An arch rests on top of the upright inner wall of a deck moulding, 32 mm above the datum. With the arch lifted off, crew reach over the wall to clear a conveyor. A facing strip is wanted there to take the scuffs.

Datum: the forward of two screw holes in the wall; distances run aft and up.
- The wall is white ASA, 4 mm thick, nearly upright and flat.
- Pilot holes for 4.2 mm tapping screws at 0 and 205 mm aft, on one level.
- The wall starts to round over 15 mm above the screws.
- A round recess, 95 mm across, is centred 22 mm forward and 93 mm below the datum. Keep off it.
- A latch ends 127 mm forward; the wall keeps its height to 250 mm aft.
- It may also be bonded. It must stay flat through sun and frost, a swing of about 40 °C.
- 24 a year, for both sides of the boat.

Heat decides the material. An aluminium strip 285 mm long on an ASA wall would move about 285 × 72 × 10⁻⁶ × 40 = 0.8 mm against it and work at the bond. ASA on ASA moves together and matches in colour.

It is laser-cut from 2 mm sheet, 285 × 45 mm, with 4 mm corner radii that leave no sharp point to catch a sleeve. The top edge lies 9.5 mm above the screws, below the wall's rounding. The bottom edge lies 35.5 mm under them, 10 mm clear of the recess. Two 4.5 mm holes take the screws, which also hold the strip while the adhesive sets. The plate is flat and has no handed feature, so turned over it fits the other side.

CAD program (CadQuery, mm):

```python
"""Pylon capping.

The origin is the middle of the plate, 92 mm aft of the brief's datum and 13 mm below it; x points aft, y down the wall and z out of it.
The constants are in the boat's frame, x to port, y aft and z up, where the datum lies at y = 1140, z = 818.
"""

import math
import cadquery as cq

EDGE = 14  # least edge radius; the faired lines lie this far inside the skin
DRAFT = 3
LEAN = math.tan(math.radians(DRAFT))
SHEER_Z, PYLON_Z = 480, 850
PYLON_TOP = PYLON_Z - EDGE
SKIRT_Z, PYLON_LEAN = 478, 19  # foot of the pylon's inner wall, and how far it leans outboard
CLEAR = {4: 4.5, 5: 5.5, 6: 6.6, 8: 9, 10: 11}
PYLON_SCREW_Z = 818
CAPPING, CAPPING_AT = (285, 45, 2), (1232, 805)  # strip along the top of the pylon's inner wall, (y, z)
PYLON_PINS = (1140, 1345)

# The wall is flat along the capping, so heights only stretch by its slope.
wall_slope = (PYLON_LEAN + LEAN * (SHEER_Z - SKIRT_Z)) / (PYLON_TOP - SKIRT_Z)
screw_y = (CAPPING_AT[1] - PYLON_SCREW_Z) * math.hypot(1, wall_slope)

capping = (
    cq.Workplane("XY")
    .box(*CAPPING)
    .edges("|Z")
    .fillet(4)
    .faces(">Z")
    .workplane(origin=(0, 0, 0))
    .pushPoints([(y - CAPPING_AT[0], screw_y) for y in PYLON_PINS])
    .hole(CLEAR[4])
)

result = capping
```
